- Closes the front of a switchboard's busbar chamber. The bars behind are live, so it may come off only with a tool.
- One person lifts it off: 25 kg at most.
- Datum: lower left corner of its 700 × 300 mm field; x right, y back from the cover's face, z up.
- The door below ends at z −4, and the next cover begins at x 704.
- The frame's face is at y 25. Foam, 8 mm thick, runs round the field's edge and must be squeezed by a quarter.
- The frame has 4.4 mm screw holes at x 46 and 654, z 42 and 258. It is welded, so they are not exactly in place.
- The cover must be earthed when fitted.
- The room is dusty and occasionally drips.
- 40 a year.

A cover that is rarely removed needs no hinges or locks. Four shoulder screws hold it. Their 25 mm shoulders seat on the frame and keep the cover's face at y 0, however hard they are tightened.

The rim is 19 mm deep, so it stops 6 mm from the frame and squeezes the 8 mm foam by 25%.

The holes are 11 mm round a 7.5 mm shoulder. The cover can shift 1.75 mm each way to suit the welded frame, and the screws' 15 mm collars still cover the holes. Their seats are kept free of powder, which earths the cover.

It is laser-cut from 1.9 mm steel, folded, welded shut at the corners and powder coated, since 40 a year don't pay for a press tool. The folded pan, 692 × 292 mm, has 0.236 m² of sheet and weighs 0.236 × 1.9 × 7.85 = 3.5 kg, far below the limit.

The part in FreeCAD (millimetres):

```python
"""Top cover 700."""

import FreeCAD as App
import Part
from FreeCAD import Vector
import math

SHEET = 1.9  # carcass, doors, covers, mounting plates, and the partitions that carry terminals
CORNER_GAP = 0.2  # between the flanges of a pan; the weld that closes it is not drawn
BUS_CHAMBER = 300
GAP = 8
PAN = 19
COVER_SCREW_X, COVER_SCREW_Z = 46, 42
LONG_COVER = 1000  # a wider one has screws in the middle too
COVER_HOLE = 11


def corners(x0, x1, z0, z1, inset_x, inset_z):
    return [(x, z) for x in (x0 + inset_x, x1 - inset_x) for z in (z0 + inset_z, z1 - inset_z)]


def screws_of(x0, x1, z0, z1):
    """A front cover's screws: at the corners, and in the middle of the longest cover."""
    middle = [((x0 + x1) / 2, z) for z in (z0 + COVER_SCREW_Z, z1 - COVER_SCREW_Z) if x1 - x0 > LONG_COVER]
    return corners(x0, x1, z0, z1, COVER_SCREW_X, COVER_SCREW_Z) + middle


def folded(u0, u1, deep, radius):
    """Section in XY of a sheet on y = 0 from u0 to u1, with both ends folded back."""
    bend = radius + SHEET

    def line(a, b):
        return Part.LineSegment(Vector(*a), Vector(*b)).toShape()

    def arc(u, r, side):
        centre, diagonal = Vector(u, bend, 0), r * math.sqrt(0.5)
        return Part.Arc(
            centre + Vector(side * r, 0, 0),
            centre + Vector(side * diagonal, -diagonal, 0),
            centre + Vector(0, -r, 0),
        ).toShape()

    return Part.Face(Part.Wire([
        line((u0, deep, 0), (u0, bend, 0)),
        arc(u0 + bend, bend, -1),
        line((u0 + bend, 0, 0), (u1 - bend, 0, 0)),
        arc(u1 - bend, bend, 1),
        line((u1, bend, 0), (u1, deep, 0)),
        line((u1, deep, 0), (u1 - SHEET, deep, 0)),
        line((u1 - SHEET, deep, 0), (u1 - SHEET, bend, 0)),
        arc(u1 - bend, radius, 1),
        line((u1 - bend, SHEET, 0), (u0 + bend, SHEET, 0)),
        arc(u0 + bend, radius, -1),
        line((u0 + SHEET, bend, 0), (u0 + SHEET, deep, 0)),
        line((u0 + SHEET, deep, 0), (u0, deep, 0)),
    ]))


def pan(x0, x1, z0, z1, deep, radius):
    """A sheet on y = 0 with four flanges folded back."""
    bend, end = radius + SHEET, SHEET + CORNER_GAP
    across = folded(x0, x1, deep, radius).extrude(Vector(0, 0, z1 - z0 - 2 * bend))
    across = across.translated(Vector(0, 0, z0 + bend))
    upright = folded(z0, z1, deep, radius).extrude(Vector(0, 0, x1 - x0 - 2 * bend))
    upright = upright.rotated(Vector(0, 0, 0), Vector(0, 1, 0), -90).translated(Vector(x1 - bend, 0, 0))
    flanges = [Part.makeBox(SHEET, deep - bend, z1 - z0 - 2 * end, Vector(x, bend, z0 + end)) for x in (x0, x1 - SHEET)]
    flanges += [Part.makeBox(x1 - x0 - 2 * end, deep - bend, SHEET, Vector(x0 + end, bend, z)) for z in (z0, z1 - SHEET)]
    return across.multiFuse([upright] + flanges).removeSplitter()  # the flanges close up at the corners


def leaf(wide, high, radius=SHEET):
    """The pan of a door or cover for an opening of that size."""
    return pan(GAP / 2, wide - GAP / 2, GAP / 2, high - GAP / 2, PAN, radius)


wide = 700
high = BUS_CHAMBER

holes = [
    Part.makeCylinder(COVER_HOLE / 2, SHEET, Vector(x, 0, z), Vector(0, 1, 0))
    for x, z in screws_of(0, wide, 0, high)
]

result = leaf(wide, high).cut(Part.makeCompound(holes))
Part.show(result)
```
